A cross frame of our rig ends in a plate at each side, bolted to a 75 mm square post. Dimensions run down from the post's top, where the plate starts.

- Two M20 bolts hold it: at 25 and 375 mm on one post, at 50 and 400 mm on the other. One plate should suit both.
- The post's 22 mm accessory hole, at 200 or 225 mm, must stay open.
- On the frame side are a 75 mm square beam (axis 125 mm) and a 32 mm grip bar (axis 330 mm).

The bolts are 115 mm long. They also pass the post, a 5 mm bracket, two 3 mm washers and a 20 mm nut, and must project at least 2.5 mm. With a user at midspan, the bar brings 750 N down and up to 195 N·m of bending, 365,000 times. Make 2,400 a year.

Turning the plate upside down solves the two bolt heights. It is 425 mm tall, with holes 25 and 375 mm from one end; from the other end the same holes are at 50 and 400 mm. A 22 x 47 mm slot in the middle uncovers the accessory hole at either height.

The bolts leave 115 − 75 − 5 − 6 − 20 = 9 mm for plate and projecting thread, so 6.5 mm is the limit, less about 0.5 mm for the powder coats. I use 6 mm, which only just meets it. The bar's moment bends the plate across its thickness, and 6 mm has 31% less stress than 5 mm.

The plate is laser-cut from S355, 75 mm wide to match the post, with 5 mm corners. The holes are 22 mm and leave at least 14 mm to the edge. Beam and bar are welded on before powder coating. The life of the bar's weld is still to be tested.

CAD program (CadQuery, mm):

```python
"""End plate. Upright it meets high holes, upside down low ones.

The origin is the middle of the plate, 212.5 mm below the post's top; z points up.
"""

import cadquery as cq

TUBE = 75
HOLE = 22  # ISO 273 clearance for M20 bolts and accessory pegs
HEAD_PITCH = 175  # three head holes a face; the outer two take the bolts
STAGGER = 25  # between the high and the low head holes, so that crossing bolts pass
END_T = 6  # end plates, which take the grip bar's end moment across their thickness
PLATE_H = 425
CORNER_R = 5
HIGH = STAGGER / 2


def plate_holes(level):
    """Two bolt holes, and a slot that leaves the post's middle head hole open at either level."""
    return (
        cq.Workplane("YZ")
        .pushPoints([(0, level + HEAD_PITCH), (0, level - HEAD_PITCH)])
        .circle(HOLE / 2)
        .pushPoints([(0, 0)])
        .slot2D(STAGGER + HOLE, HOLE, 90)
        .extrude(END_T, both=True)
    )


plate = (
    cq.Workplane("XY")
    .box(END_T, TUBE, PLATE_H)
    .edges("|X")
    .fillet(CORNER_R)
    .cut(plate_holes(HIGH))
)

result = plate
```
